A splash-proof steering servo needs a cover that closes its case from below and carries the circuit board; 20,000 are made a year. Heights are from the servo's bottom face, X and Y from its middle. The aluminium case above starts at 4.6 and measures 40.8 x 20.2 mm outside and 38.2 x 17.6 inside. Four 2 mm screws at X ±17.6, Y ±7.3 have heads 3.8 across and 0.9 high, which mustn't stand out below; each pulls with up to 300 N. The board is 0.8 thick and 15.2 wide, runs from X -17.9 to 0.6, and lies on 1.5 mm foam tape with its top no higher than 3.3. Its two corners at the screws are notched, beyond X -15.3 and Y ±5.0, with a 2.3 mm radius round the screws' axes. The motor's tags come down to 1.2 near X 7.4. At X -19 a cable grommet 7 mm wide stands inside the wall. An 0.8 mm cord seals the joint, and a 2 x 0.5 ring seals each screw.

The motor's tags leave room for a 1.0 mm floor with 0.2 mm to spare. I mould the cover in PA6-GF30, stiff enough to press the cord between the screws, with 0.6 degrees of draft from the rim.

The rim is 1.9 mm wide: a 1.0 mm groove between unbroken lands of 0.4 and 0.5, the inner one down to 0.3 beside the screw holes. At 0.6 deep it squeezes the cord 25%. Lips reach 1 mm into the aluminium with 0.1 mm of play and leave a gap for the grommet.

The side lips also guide the board's long edges, and two posts stop its end. Four ledges lie 0.2 mm under the board, so the tape carries it and the ledges catch it in a knock.

Corner notches 1.0 mm deep sink the screw heads, and the floor steps up over them. Each hole has a gland 2.8 across, which squeezes the ring 20% on the shank. The head then bears on a ring of 5.2 mm², or 58 MPa at 300 N.

The part in CadQuery (millimetres):

```python
"""Bottom cover."""

import math
import cadquery as cq

CASE_L, CASE_W, CASE_R = 40.8, 20.2, 1.2
WALL = 1.3
DRAFT, INNER_R = 0.6, 0.5
BAY_L, BAY_W, BAY_R = CASE_L - 2 * WALL, CASE_W - 2 * WALL, 1.0
MID_Z = 4.6
SCREW_X, SCREW_Y = 17.6, 7.3
SCREW_CLEAR = 2.2
CORNERS = [(sx * SCREW_X, sy * SCREW_Y) for sx in (-1, 1) for sy in (-1, 1)]
LIP_T, LIP_H, LIP_PLAY, LIP_LEAD, END_LIP_Y = 0.9, 1.0, 0.1, 0.3, 4.5
GROOVE_W = 1.0
GROOVE_H = 0.6
LAND, INNER_LAND = 0.4, 0.5  # the seal groove's two walls, unbroken all round
RIM_WALL = LAND + GROOVE_W + INNER_LAND
SCREW_GLAND_D = 2.8
SCREW_GLAND_H = 0.65
FLOOR_T, BOTTOM_EDGE_R = 1.0, 0.7
HEAD_SEAT_Z, HEAD_NOTCH_R = 1.0, 2.1
LEDGE_XS, LEDGE_W, LEDGE_Y, LEDGE_PLAY = (-14.4, -3.5), 0.8, 7.1, 0.2
POST_W, POST_Y = 0.9, 3.9
PAD_T = 1.5
BOARD_T = 0.8
BOARD_END_X = 0.6
BOARD_PLAY = 0.2
BOARD_Z = FLOOR_T + PAD_T
BOARD_TOP = BOARD_Z + BOARD_T  # 1.3 clear of the aluminium
KEEPER_W = 7.0


def seal_course(inset, z):
    """A plate as high as the seal groove, its edge so far inside the case's outer faces."""
    corner_r = BAY_R + WALL - inset
    return (
        cq.Workplane("XY", origin=(0, 0, z))
        .rect(CASE_L - 2 * (inset + corner_r), CASE_W - 2 * (inset + corner_r))
        .offset2D(corner_r)
        .extrude(GROOVE_H)
    )


def seal_groove(z):
    """The groove for a joint seal, from z upward."""
    return seal_course(LAND, z).cut(seal_course(LAND + GROOVE_W, z))


def lips(root_z, joint_z, sides, ends):
    """Tongues that reach up from root_z past a joint and locate the next case part: (from x, to x) along both sides, and (sign of x, from y, to y) at the ends."""
    tip_z = joint_z + LIP_H

    def section(edge, sign):
        out, inner = edge - LIP_PLAY, edge - LIP_PLAY - LIP_T
        points = [(inner, root_z), (edge + LIP_PLAY, root_z), (edge + LIP_PLAY, joint_z - GROOVE_H), (out, joint_z - GROOVE_H),
                  (out, tip_z - LIP_LEAD), (out - LIP_LEAD, tip_z), (inner, tip_z)]
        return [(sign * p, z) for p, z in points]

    tongues = cq.Workplane("XY")
    for start, end in sides:
        for sign in (-1, 1):
            tongues = tongues.add(
                cq.Workplane("YZ", origin=(start, 0, 0)).polyline(section(BAY_W / 2, sign)).close().extrude(end - start)
            )
    for sign, start, end in ends:
        tongues = tongues.add(
            cq.Workplane("XZ", origin=(0, end, 0)).polyline(section(BAY_L / 2, sign)).close().extrude(end - start)
        )
    return tongues.combine()


def bay(mouth_z, floor_z, boss_r, wall):
    """The drafted, filleted room inside a case part, less its four corner bosses."""
    plans = []
    for z, inset in ((mouth_z, 0), (floor_z, (mouth_z - floor_z) * math.tan(math.radians(DRAFT)))):
        half_l, half_w = CASE_L / 2 - wall - inset, CASE_W / 2 - wall - inset
        boss_x, boss_y = SCREW_X - boss_r - inset, SCREW_Y - boss_r - inset
        points = [
            (half_l, -boss_y), (half_l, boss_y), (boss_x, boss_y), (boss_x, half_w),
            (-boss_x, half_w), (-boss_x, boss_y), (-half_l, boss_y), (-half_l, -boss_y),
            (-boss_x, -boss_y), (-boss_x, -half_w), (boss_x, -half_w), (boss_x, -boss_y),
        ]

        def on_wall(v):
            return min(half_l - abs(v.X), half_w - abs(v.Y)) < 0.01

        plan = cq.Wire.makePolygon([cq.Vector(x, y, z) for x, y in points], close=True)
        plan = plan.fillet2D(boss_r + inset, [v for v in plan.Vertices() if not on_wall(v)])
        plan = plan.fillet2D(INNER_R, [v for v in plan.Vertices() if on_wall(v)])
        plans.append(plan)
    room = cq.Workplane(obj=cq.Solid.makeLoft(plans, True))
    return room.faces("<Z").edges().fillet(INNER_R - 0.1)


def head_notches(z, height, grow):
    """Rounded blocks over the case's corners, so far larger than the screw heads' notches."""
    size = 4 * HEAD_NOTCH_R + 2 * grow
    centres = [(x + math.copysign(HEAD_NOTCH_R, x), y + math.copysign(HEAD_NOTCH_R, y)) for x, y in CORNERS]
    return (
        cq.Workplane("XY", origin=(0, 0, z))
        .pushPoints(centres)
        .rect(size, size)
        .extrude(height)
        .edges("|Z")
        .fillet(HEAD_NOTCH_R + grow)
    )


cover = (
    cq.Workplane("XY", origin=(0, 0, MID_Z))
    .rect(CASE_L - 2 * CASE_R, CASE_W - 2 * CASE_R)
    .offset2D(CASE_R)
    .extrude(-MID_Z, taper=DRAFT)
    .faces("<Z")
    .edges()
    .fillet(BOTTOM_EDGE_R)
)
step_z = HEAD_SEAT_Z + FLOOR_T
cover = cover.cut(bay(MID_Z, FLOOR_T, SCREW_CLEAR / 2 + 1, RIM_WALL))
steps = head_notches(FLOOR_T, step_z - FLOOR_T, FLOOR_T).intersect(
    cq.Workplane("XY").box(BAY_L, BAY_W, 2 * MID_Z)
)
cover = cover.union(steps)
cover = cover.cut(head_notches(0, HEAD_SEAT_Z, 0))  # corner notches for the screw heads

beside = KEEPER_W / 2 + LIP_PLAY
cover = cover.union(
    lips(
        FLOOR_T,
        MID_Z,
        [(x - LEDGE_W / 2, x + LEDGE_W / 2) for x in LEDGE_XS],
        [(1, -END_LIP_Y, END_LIP_Y), (-1, -END_LIP_Y, -beside), (-1, beside, END_LIP_Y)],
    )
)
cover = cover.cut(seal_groove(MID_Z - GROOVE_H))

ledges = (  # ledges under the board
    cq.Workplane("XY", origin=(0, 0, FLOOR_T))
    .pushPoints([(x, sign * (LEDGE_Y + BAY_W / 2) / 2) for x in LEDGE_XS for sign in (-1, 1)])
    .rect(LEDGE_W, BAY_W / 2 - LEDGE_Y)
    .extrude(BOARD_Z - LEDGE_PLAY - FLOOR_T)
)
posts = (  # posts that locate the board, with the lips
    cq.Workplane("XY", origin=(0, 0, FLOOR_T))
    .pushPoints([(BOARD_END_X + BOARD_PLAY + POST_W / 2, y) for y in (-POST_Y, POST_Y)])
    .rect(POST_W, POST_W)
    .extrude(BOARD_TOP - FLOOR_T)
    .faces(">Z")
    .edges("<X")
    .chamfer(LIP_LEAD)
)
cover = cover.union(ledges).union(posts)

# screw holes with their seals' glands
screw_seats = cq.Workplane("XY", origin=(0, 0, HEAD_SEAT_Z)).pushPoints(CORNERS)
cover = cover.cut(screw_seats.circle(SCREW_CLEAR / 2).extrude(MID_Z))
glands = cq.Workplane("XY", origin=(0, 0, HEAD_SEAT_Z)).pushPoints(CORNERS)
cover = cover.cut(glands.circle(SCREW_GLAND_D / 2).extrude(SCREW_GLAND_H))

result = cover
```
